- Foot on the end of a drone's skid: it grips the ground, softens the touch and closes the tube.
- Skid: aluminium tube, 16 mm outside, 14 mm inside, lying level. Datum: the tube's end.
- A metal sleeve 19 mm across sits at the skid's middle. With no load on the skid it must hang at least 3 mm above a flat floor.
- It must stay on by itself and be replaceable by hand.
- Load: up to 300 N from below in a heel-first landing, and dragging on tarmac.
- Sun, rain and frost.
- 1,200 a year.

EPDM stands sun and weather, and a small compression or injection tool serves 1,200 caps a year.

The bore is 15.2 mm, 0.8 mm under the tube. The stretched rubber grips over 31 mm, so there is no glue to undo when a cap is worn. The bore's mouth flares to 16.4 mm, which starts it over the tube's edge. A 4 mm end wall closes the tube and takes knocks from the front.

Outside it is a barrel: 26 mm across the middle and 20 mm at the ends. The middle holds the skid's axis 13 mm up, so the 19 mm sleeve clears the floor by 3.5 mm. The barrel rolls onto its curve when the drone lands nose or tail first, with no sharp edge to catch. Under the tube there is 5 mm of rubber, but only 0.5 mm of it may wear away: the sleeve then hangs just 3 mm up. At that point the cap is turned by an eighth to a fresh side, and changed once it is worn all round. Two grooves, about 1 mm deep and 12 mm apart, give edges that bite on wet ground.

The part in CadQuery (millimetres):

```python
"""Skid cap."""

import cadquery as cq

SKID_D = 16
CAP_D, CAP_L, CAP_END, CAP_WALL, CAP_GRIP, CAP_GROOVE, CAP_BAND = 26, 35, 20, 4, 0.8, 1, 6

# A barrel with two grooves; the skid ends at z = 0
middle, bore = CAP_WALL - CAP_L / 2, SKID_D - CAP_GRIP
section = (
    cq.Sketch()
    .arc((CAP_END / 2, CAP_WALL - CAP_L), (CAP_D / 2, middle), (CAP_END / 2, CAP_WALL))
    .segment((0, CAP_WALL))
    .segment((0, 0))
    .segment((bore / 2, 0))
    .segment((bore / 2, CAP_WALL - CAP_L + 1))
    .segment((bore / 2 + 0.6, CAP_WALL - CAP_L))
    .close()
    .assemble()
    .vertices(">X and >Y")
    .fillet(3)
    .reset()
    .push([(CAP_D / 2 - 0.4, middle - CAP_BAND), (CAP_D / 2 - 0.4, middle + CAP_BAND)])
    .circle(CAP_GROOVE, mode="s")
    .reset()
)
cap = cq.Workplane("XZ").placeSketch(section).revolve(360, (0, 0, 0), (0, 1, 0))

result = cap
```
